- Keeps an O-ring in its groove in a pipette's pump, and gives a spring its lower seat.
- Heights are from the floor of a round chamber, 8.6 mm across. The groove opens in that floor, 3.8 mm across, with an O-ring of 1 mm cord inside.
- A steel tube, 1.8 mm across, passes through ring and support and slides 2.2 mm. It must not rub hard on the support.
- The spring is 5.1 mm outside and 4.1 mm inside. Its lower end belongs at 1.2 mm, and it presses with 2.2 to 4.0 N.
- A cup on the tube comes down to 7.3 mm.
- The part goes in loose from above, and comes out when the pump is cleaned.
- Sample vapour may reach it, and it is autoclaved for 20 minutes at 121 °C.
- Quantity: 50,000 a year.

The O-ring's groove has to be open at the top, so that the ring can be dropped in. This part is its lid. The spring that it carries holds it down with at least 2.2 N, so it needs no fastening of its own.

It is injection moulded in PVDF, which bears the vapour and 121 °C.

- **Flange:** 8.4 mm across, so it drops into the 8.6 mm chamber and is centred by it. It is 1.2 mm thick, which puts the spring's end at the height asked.
- **Hole:** 2 mm. The tube passes with 0.1 mm all round, which is free to slide but far too narrow for the 1 mm cord to follow it.
- **Boss:** it rises 2 mm above the flange and tapers from 3.9 to 3.7 mm. It centres the spring's lower coils inside their 4.1 mm. Its top, at 3.2 mm, stays 4.1 mm below the cup's lowest position.

The model, in CadQuery:

```python
"""Seal support."""

import cadquery as cq

PLAY = 0.1
CHAMBER_R = 4.3
TUBE_D = 1.8

support = (
    cq.Workplane("XZ")
    .polyline([
        (TUBE_D / 2 + PLAY, 0), (CHAMBER_R - PLAY, 0), (CHAMBER_R - PLAY, 1.2),
        (1.95, 1.2), (1.85, 3.2), (TUBE_D / 2 + PLAY, 3.2),
    ])
    .close()
    .revolve(360, (0, 0, 0), (0, 1, 0))
)

result = support
```
